A strain wave reducer's input hub is keyed on a 12 mm shaft and must be held against the shaft's shoulder. One M4 × 12 cap screw in the shaft's end does this, tightened to about 2 kN, and the piece wanted here spreads its pull on to the hub. The hub's bore is 12 mm, its keyway is 4 mm wide, open at the face and reaches 7.8 mm from the axis, and its flat face is 48.9 mm across; the shaft ends 0.5 mm below that face. The screw's head is 7 mm across and 4 mm high, and the reducer's output turns 16 mm above the hub's face, with screw heads that reach down to 10 mm above it. Speed reaches 6,000 rpm, in grease. Yearly need: 300.

Because the shaft ends 0.5 mm below the hub's face, a flat ring over the bore bears on the hub alone and pulls it home on the shoulder. So the piece needs no step and can be laser cut from S235 sheet, then zinc plated.

It is 18 mm across, which gives 3 mm of overlap round the 12 mm bore and 1.2 mm beyond its keyway, with a 4.5 mm hole for the screw. At 3 mm thick, the 2 kN pull bends it to about 150 MPa: 2,000/π × 4.7 mm over a section modulus of 20 mm³. That is safe in S235, but twice the pull would start to dish it, so the screw needs a set torque. The screw keeps 8.5 mm of thread in the shaft. Washer and head stand 7 mm above the hub, 3 mm below the output's turning screw heads.

CAD program (CadQuery, mm):

```python
"""J6 hub washer."""

import cadquery as cq

CLEARANCE = {3: 3.4, 4: 4.5, 5: 5.5, 6: 6.6, 8: 9, 10: 11, 12: 13.5, 16: 17.5}

J6_HUB_WASHER = (18, 3)
J6_HUB_BOLT_SIZE = 4

J6_HUB_RING = (J6_HUB_WASHER[0], CLEARANCE[J6_HUB_BOLT_SIZE])
outside, bore = J6_HUB_RING
thick = J6_HUB_WASHER[1]

result = cq.Workplane("XY").circle(outside / 2).circle(bore / 2).extrude(thick)
```
